Sole and nose of a sledge that carries a ground radar's antenna under a slow crawler and rides up over stones.

- Datum: centre of the antenna, on the sole's underside; x forward.
- Antenna: 300 × 300 mm, 5 kg, four M6 threads 14 mm deep on a 240 mm square underneath. Up to 10 kg more may ride with it.
- No metal under the antenna, and its underside at most 10 mm above the sole.
- Side plates: 12 mm thick, outer faces at ±210 mm. They stand on the tray over its whole length and can be of the same material.
- Pivot of the sledge: x 307, 147 mm up.
- Cross tubes: one ends at x −182; the other spans x 157 to 227 with its underside 83 mm up.
- Slides over stones, wet soil and stubble.
- Ten a year.

Radar has to look through this piece, and stones scrape it. Polypropylene passes the signal, slides well, stays tough and can be welded to side plates of the same plastic. Ten a year don't justify a mould, so a 6 mm plate is laser-cut and bent hot over a form.

The plate is 420 mm wide. The flat sole runs from x −160 to 152 and just takes the antenna, which ends 2 mm short of the bend. The nose then climbs at 25° for 190 mm, passes under the front tube and ends 80 mm up. The bend's 30 mm inside radius keeps the plastic from creasing and gives stones no edge to catch.

Four countersinks put the heads of M6 nylon screws flush with the sole. They leave 2.6 mm of straight hole under each head. The antenna sits 6 mm above the sole.

The part in build123d (millimetres):

```python
"""Radar tray. Sole and nose of the sledge, and the radar's window, free of metal. The brief's datum is at x = 78, z = 65 here"""

import math
from build123d import *

CLEAR = {3: 3.4, 4: 4.5, 5: 5.5, 6: 6.6, 8: 9.0, 10: 11.0, 12: 13.0, 16: 17.0}
PLATE_T = 6
RADAR_X = 78
RADAR_SCREWS = 240
SLEDGE_HALF, SLEDGE_Z, SLEDGE_TAIL, SLEDGE_KNEE, SLEDGE_R = 210, 65, -82, 238, 30
RAMP = 25
RAMP_L = 190
RADAR_Z = SLEDGE_Z + PLATE_T
DOWN = (0, 0, -1)
AHEAD = (1, 0, 0)


def sin(angle):
    return math.sin(math.radians(angle))


def cos(angle):
    return math.cos(math.radians(angle))


def tan(angle):
    return math.tan(math.radians(angle))


def corners(w, h=None, at=(0, 0)):
    """The four corners of a rectangle."""
    return [(at[0] + a * w / 2, at[1] + b * (h or w) / 2) for a in (-1, 1) for b in (-1, 1)]


def outline(*points, plane=Plane.XY):
    """A face through points (x, y) or (x, y, corner radius)."""
    if sum(a[0] * b[1] - b[0] * a[1] for a, b in zip(points, points[1:] + points[:1])) < 0:
        points = points[::-1]
    with BuildSketch(plane) as shape:
        Polygon(*[p[:2] for p in points], align=None)
        for x, y, *radius in points:
            if radius:
                fillet(shape.vertices().sort_by_distance((x, y, 0))[0], radius[0])
    return shape.sketch


def facing(at, way, x=None):
    """The place whose z axis points that way."""
    return Plane(at, z_dir=way, x_dir=x or (AHEAD if abs(way[0]) < 0.5 else (0, 1, 0))).location


def countersunk(m, places):
    """Through holes with the seat of an ISO 10642 head."""
    with Locations(*places):
        CounterSinkHole(CLEAR[m] / 2, 1.12 * m, counter_sink_angle=90)


def on_ramp(along, inward=0):
    """(x, z) so far up the sledge's nose from its knee, and so far inside its sole."""
    return SLEDGE_KNEE + along * cos(RAMP) - inward * sin(RAMP), SLEDGE_Z + along * sin(RAMP) + inward * cos(RAMP)


SLEDGE_TOP = [(SLEDGE_TAIL, RADAR_Z), (SLEDGE_KNEE - PLATE_T * tan(RAMP / 2), RADAR_Z, SLEDGE_R), on_ramp(RAMP_L, PLATE_T)]


def radar_screws():
    return [facing((x, y, SLEDGE_Z), DOWN) for x, y in corners(RADAR_SCREWS, at=(RADAR_X, 0))]


with BuildPart() as tray:
    extrude(outline(*SLEDGE_TOP, on_ramp(RAMP_L), (SLEDGE_KNEE, SLEDGE_Z, SLEDGE_R + PLATE_T), (SLEDGE_TAIL, SLEDGE_Z), plane=Plane.XZ), SLEDGE_HALF, both=True)
    countersunk(6, radar_screws())

result = tray.part
```
